- Joins gearbox, axle bearings and suspension of one driven wheel on a service robot, and slides up and down with them.
- Datum: wheel axis, on the gearbox's mounting face.
- Gearbox: 60 mm square, 50 mm pilot 3 mm high, four M5 threads on a 70 mm circle at 45 degrees.
- Bearing housing: its flange seats 30 mm outboard of the datum face, with a 42 mm spigot 3 mm long and the same four screws. Its bore is open toward the carrier, which holds in the 32 mm bearing, flush with the spigot's end.
- Between them turns a 24 mm shaft coupling, from 3 to 25 mm outboard of the datum face.
- Two upright 10 mm rods, 56 mm fore and aft of the axis and 15 mm outboard. Each takes two bronze bushes, 14 outside × 20 long, with 3 mm flanges.
- Travel is 10 mm each way. Rubber buffers round the rods begin 43 mm above and 33 mm below the axis; the deck is 42 mm below.
- 24 mm springs press down round each rod, 40 N each.
- Wheel load about 110 N, 45 mm outboard of the rods; peak torque 14 N m.
- Twenty a year.

Gearbox, bearings and slides must line up with one another, so they share one solid block, milled from aluminium 6061. At twenty a year a casting would need a pattern and still be machined on the same faces.

The block is 30 mm thick, the distance between gearbox and housing. A 50 mm recess, 4 mm deep, centres the gearbox, and a 42 mm one, 3 mm deep, centres the housing. A 28 mm bore leaves 2 mm round the coupling, and a 2 mm ledge that holds in the bearing. Endwise the coupling has no room: it begins 3 mm outboard, just where the gearbox's pilot ends, and would rub there. The coupling's designer is asked to make that end 1 mm shorter before the wheel is assembled, so that it begins 4 mm outboard and clears the pilot by 1 mm. The carrier's bore suits it unchanged. Four 5.5 mm holes let one set of long screws clamp all three.

Ears reach 70 mm fore and aft. Their 14 mm bores for the bushes leave 8 mm of metal on each side and 7 mm at the end.

The buffers fix the ears' height. With 3 mm of flange and 10 mm of travel, they end 30 mm above and 20 mm below the axis. Only the middle goes down to 30 mm, to back the gearbox, and it clears the deck by 2 mm at full droop.

The model, in build123d:

```python
"""Wheel carrier. The gearbox is piloted on its inner face and the bearing housing on its outer; its ears slide on the rods.
The origin is the brief's datum; z points outboard along the axle and y up, so UP here is outboard and FRONT is down."""

from build123d import *

MOTOR_SQUARE = 60
MOTOR_PCD = 70
MOTOR_PILOT = 50
CARRIER_T = 30
CARRIER_BORE = 28
CARRIER_RECESS = 4
CARRIER_HALF = 70
EAR_FOOT = -20
HOUSING_D = 42
HOUSING_SPIGOT = 3
ROD_Y = 56
BUSH_D = 14
CLEAR = {3: 3.4, 4: 4.5, 5: 5.5, 6: 6.6, 8: 9, 10: 11}  # ISO 273 clearance holes
LEAD_IN = 0.5
FAR = 2000
UP = (0, 0, 1)
DOWN = (0, 0, -1)
FRONT = (0, -1, 0)


def rounded(corners):
    """A face with corners (u, v, radius)."""
    with BuildSketch() as outline:
        Polygon(*[c[:2] for c in corners], align=None)
        for u, v, radius in corners:
            if radius:
                fillet(outline.vertices().sort_by_distance((u, v, 0))[0], radius)
    return outline.sketch


def both_sides(corners):
    """The corners of one half, and those of the other half on the way back."""
    return [*corners, *[(-c[0], *c[1:]) for c in corners[::-1]]]


def pair(x, y):
    return [(x, y), (-x, y)]


def four(x, y, middle=0):
    return [*pair(x, middle + y), *pair(-x, middle - y)]


def circle_of(diameter, centre=(0, 0)):
    """Four places on that circle, at 45 degrees."""
    return [(centre[0] + x, centre[1] + y) for x, y in four(diameter / 8 ** 0.5, diameter / 8 ** 0.5)]


def bore(at, along, diameter, depth):
    """A round hole from that point, along that direction."""
    return Solid.make_cylinder(diameter / 2, depth, Plane(at, z_dir=along))


def carrier_outline():
    half = MOTOR_SQUARE / 2
    return rounded(both_sides([(CARRIER_HALF, half, 3), (CARRIER_HALF, EAR_FOOT, 3), (half + 12, EAR_FOOT, 8), (half + 3, -half, 3)]))


with BuildPart() as carrier:
    extrude(carrier_outline(), CARRIER_T, dir=UP)
    Hole(CARRIER_BORE / 2)
    with Locations(*circle_of(MOTOR_PCD)):
        Hole(CLEAR[5] / 2)
    add(bore((0, 0, 0), UP, MOTOR_PILOT, CARRIER_RECESS), mode=Mode.SUBTRACT)
    add(bore((0, 0, CARRIER_T), DOWN, HOUSING_D, HOUSING_SPIGOT), mode=Mode.SUBTRACT)
    chamfer([e for e in carrier.edges().filter_by(GeomType.CIRCLE) if e.radius > 20 and abs(e.center().Z - CARRIER_T / 2) > CARRIER_T / 2 - 0.01], LEAD_IN)
    for x, z in pair(ROD_Y, CARRIER_T / 2):
        add(bore((x, MOTOR_SQUARE / 2, z), FRONT, BUSH_D, FAR), mode=Mode.SUBTRACT)

result = carrier.part
```
